We need the bottom board of a hand-cranked coffee grinder, 20,000 a year. It closes a box 98 mm square outside and stands on a kitchen worktop.

Take the centre of its upper face as datum. Two side walls of beech, 8 mm thick and 90 mm long, stand on that face with their centre lines 45 mm either side of the datum. Each has two pilot holes for wood screws in its lower edge, 1.8 mm wide and 17 mm deep, on the centre line and 27 mm either side of the middle. A drawer 61 mm wide slides on the same face between them, so nothing may stand up there. The front and back walls only rest on the board.

The board has to come off with an ordinary screwdriver, because the grinding parts are reached from below. If the user steadies the grinder by this board, a jammed handle twists it against the walls with 4.1 N m. The push behind this, 47 N sideways on the knob, acts about 200 mm above the datum, so it also tips the box on the board. Nothing may scratch the worktop. Use is dry, and the footprint may not exceed 140 mm square.

A flat board that is screwed on and never glued does all of this. It is beech, 120 mm square and 10 mm thick, routed, drilled, stained and varnished. The upper edge has a hollow moulding, which leaves a flat about 106 mm square, so the box has a border of 4 mm all round.

Four countersunk wood screws, 2.5 × 25, go up into the side walls. They stand on the walls' centre lines, at 45 mm, and 27 mm either side of the middle. With the heads sunk 0.3 mm, 25 − 9.7 = 15.3 mm of each screw is in the wall. The sunk heads also stay off the worktop.

Each screw is 52 mm from the centre, so the jam loads it with 4,100 / (4 × 52) = 20 N sideways. The push itself adds 47 / 4 = 12 N, which makes 32 N at most and is little for beech. It also tips the box with 47 × 200 = 9,400 N mm about the foot of a wall. Even if only the two screws farthest from that edge hold, 76 mm away or more, each is pulled with no more than 9,400 / (2 × 76) = 62 N. With 15 mm in beech, such a screw holds several hundred newtons. The 2.8 mm holes let the screws pass freely and pull the board tight. The upper face is left plain for the drawer.

The model, in OpenSCAD:

```openscad
// Base. The origin is the centre of the underside, 10 mm below the brief's datum; the side walls run along x.

$fn = 96;

BOARD = 120;
BOARD_T = 10;
// edge moulding; its centre lies outside the edge
COVE_R = 10;
COVE_OUT = 1.5;
COVE_DEPTH = 4.5;
BOX = 98;
WALL_T = 8;
BASE_SCREW_PITCH = 54;
BASE_HOLE = 2.8;
BASE_SINK = 5.6;

eps = 0.01;

module moulded_board() {
    x = BOARD / 2 + COVE_OUT;
    z = BOARD_T - COVE_DEPTH + COVE_R;
    difference() {
        translate([-BOARD / 2, -BOARD / 2, 0])
            cube([BOARD, BOARD, BOARD_T]);
        for (a = [0, 90, 180, 270])
            rotate(a)
                translate([x, 0, z])
                    rotate([90, 0, 0])
                        cylinder(h = 2 * BOARD, r = COVE_R, center = true);
    }
}

// through hole, countersunk from the underside
module csk_hole(d, sink, angle) {
    slope = tan(angle / 2);
    rotate_extrude()
        polygon([
            [0, -eps],
            [sink / 2 + eps * slope, -eps],
            [d / 2, (sink - d) / 2 / slope],
            [d / 2, BOARD_T + eps],
            [0, BOARD_T + eps]
        ]);
}

module base() {
    difference() {
        moulded_board();
        for (x = [-1, 1] * BASE_SCREW_PITCH / 2, y = [-1, 1] * (BOX - WALL_T) / 2)
            translate([x, y, 0])
                csk_hole(BASE_HOLE, BASE_SINK, 90);
    }
}

base();
```
